A belt turns the hollow input of a reducer in a robot's elbow, and this is the pulley on that input. The input's end face is the datum: it is 41.96 mm in diameter, has a 29 mm bore and six M3 threads on a 35.5 mm circle. That diameter runs back 5.6 mm, and the reducer's fixed case begins 6 mm behind the face. A cable sleeve, 27 mm in diameter, passes through the middle, turns only with the forearm and ends 37.5 mm out, and a fixed plate begins at 42.5. The belt has a 5 mm round-tooth pitch, is 9 mm wide and runs centred at 27.7 mm. The pulley needs 36 teeth, carries 2.8 N m at peak, with the reducer's losses, and runs at up to 3100 rpm. A flanged motor pulley guides the belt. Build rate is 300 a year.

The pulley has to reach the belt from the end of the input and stay open for the sleeve, so a stock one on a shaft won't do. I turn it from 6061-T6 and mill the grooves.

A 3 mm skirt centres it on the input's outside. Six M3 screws hold a 5 mm web. At 2.8 N m each carries only 2.8 / 0.0178 / 6 = 26 N. The web's 29 mm hole clears the sleeve by 1 mm a side. Beyond it the bore opens to 43 mm for the screw heads.

The barrel is 48 mm in diameter, below the bottom of the grooves at 51.8, so the cutter runs out freely. Where the grooves meet the rim, sharp edges would cut into the roots of the belt's teeth, so these edges are rounded to 0.4 mm, as a form cutter for HTD 5M does. The toothed rim is 12 mm wide, from 22 to 34 mm, and holds the 9 mm belt with at least 1 mm at each edge. It needs no flanges, since the motor pulley guides the belt.

The part in FreeCAD (millimetres):

```python
"""J4 pulley."""

import math
import FreeCAD as App
import Part
from FreeCAD import Vector


def ring(shape, count):
    return [shape.rotated(Vector(0, 0, 0), Vector(0, 0, 1), 360 * k / count) for k in range(count)]


def pitch_radius(pitch, teeth):
    return teeth * pitch / (2 * math.pi)


CLEAR = {3: 3.4, 4: 4.5, 5: 5.5, 6: 6.6, 8: 9, 10: 11, 16: 18}
LEAD = 0.5  # lead-in on bores and spigots
HTD_5M_PITCH = 5
HTD_5M_LAND = 0.57  # inside the pitch line
HTD_5M_GROOVE, HTD_5M_GROOVE_DEPTH = 3.2, 2.2
PULLEY_HUB, PULLEY_FLANGE, PULLEY_FACE = 7.5, 1.2, 10.3
PULLEY_MIDDLE = PULLEY_HUB + PULLEY_FLANGE + PULLEY_FACE / 2
J4_SEAT_X = -181
J4_TEETH = (36, 24)
LEDGE_X = -105
J4_PLATE_THICK = 8
J4_PULLEY_GAP = 9
J4_INPUT_D, J4_INPUT_END, J4_INPUT_BORE, J4_INPUT_PCD = 42, -33.5, 29, 35.5
J4_PULLEY_WEB, J4_PULLEY_FACE, J4_PULLEY_BARREL = 5, 12, 48
J4_GROOVE_EDGE = 0.4  # radius where the grooves meet the rim; it spares the roots of the belt's teeth
J4_BELT_X = LEDGE_X + J4_PLATE_THICK - J4_PULLEY_GAP - PULLEY_MIDDLE
J4_PULLEY_LENGTH = round(J4_BELT_X + J4_PULLEY_FACE / 2 - J4_SEAT_X + J4_INPUT_END)


def revolved(profile):
    """A solid of revolution about z, from corners (r, z)."""
    points = [Vector(r, 0, z) for r, z in profile]
    face = Part.Face(Part.makePolygon(points + points[:1]))
    return face.revolve(Vector(0, 0, 0), Vector(0, 0, 1), 360)


def stepped(steps, side=1, lead=LEAD):
    """Corners (r, z) of the steps (diameter, from z, to z) of an outside (side 1) or a bore (-1), with their edges broken."""
    corners = []
    for k, (d, low, high) in enumerate(steps):
        free = [not 0 <= n < len(steps) or side * (d - steps[n][0]) > 3 * lead for n in (k - 1, k + 1)]
        corners += [(d / 2 - side * lead, low), (d / 2, low + lead)] if free[0] else [(d / 2, low)]
        corners += [(d / 2, high - lead), (d / 2 - side * lead, high)] if free[1] else [(d / 2, high)]
    return corners


def turned(outside, inside):
    return revolved(stepped(outside) + stepped(inside, -1)[::-1])


J4_PULLEY_TIP = round(2 * (pitch_radius(HTD_5M_PITCH, J4_TEETH[0]) - HTD_5M_LAND), 2)
J4_PULLEY = ([(J4_PULLEY_BARREL, -3, J4_PULLEY_LENGTH - J4_PULLEY_FACE), (J4_PULLEY_TIP, J4_PULLEY_LENGTH - J4_PULLEY_FACE, J4_PULLEY_LENGTH)],
             [(J4_INPUT_D, -3, 0), (J4_INPUT_BORE, 0, J4_PULLEY_WEB), (43, J4_PULLEY_WEB, J4_PULLEY_LENGTH)])

pulley = turned(*J4_PULLEY)

# Belt grooves, round at the root and open at the rim
r = HTD_5M_GROOVE / 2
root = J4_PULLEY_TIP / 2 - HTD_5M_GROOVE_DEPTH
z = J4_PULLEY_LENGTH - J4_PULLEY_FACE - 1
a, b = Vector(root + r, r, z), Vector(root + r, -r, z)
c, d = Vector(root + 2 * HTD_5M_GROOVE, -r, z), Vector(root + 2 * HTD_5M_GROOVE, r, z)
outline = Part.Wire([
    Part.Arc(a, Vector(root, 0, z), b).toShape(),
    Part.LineSegment(b, c).toShape(),
    Part.LineSegment(c, d).toShape(),
    Part.LineSegment(d, a).toShape(),
])
groove = Part.Face(outline).extrude(Vector(0, 0, J4_PULLEY_FACE + 2))
pulley = pulley.cut(ring(groove, J4_TEETH[0]))

groove_edges = [e for e in pulley.Edges
                if e.Length > J4_PULLEY_FACE / 2
                and abs(e.Vertexes[0].Z - e.Vertexes[-1].Z) > J4_PULLEY_FACE / 2
                and math.hypot(e.CenterOfMass.x, e.CenterOfMass.y) > J4_PULLEY_TIP / 2 - 0.1]
pulley = pulley.makeFillet(J4_GROOVE_EDGE, groove_edges)

hole = Part.makeCylinder(CLEAR[3] / 2, J4_PULLEY_WEB + 2, Vector(J4_INPUT_PCD / 2, 0, -1))
pulley = pulley.cut(ring(hole, 6))

result = pulley
Part.show(result)
```
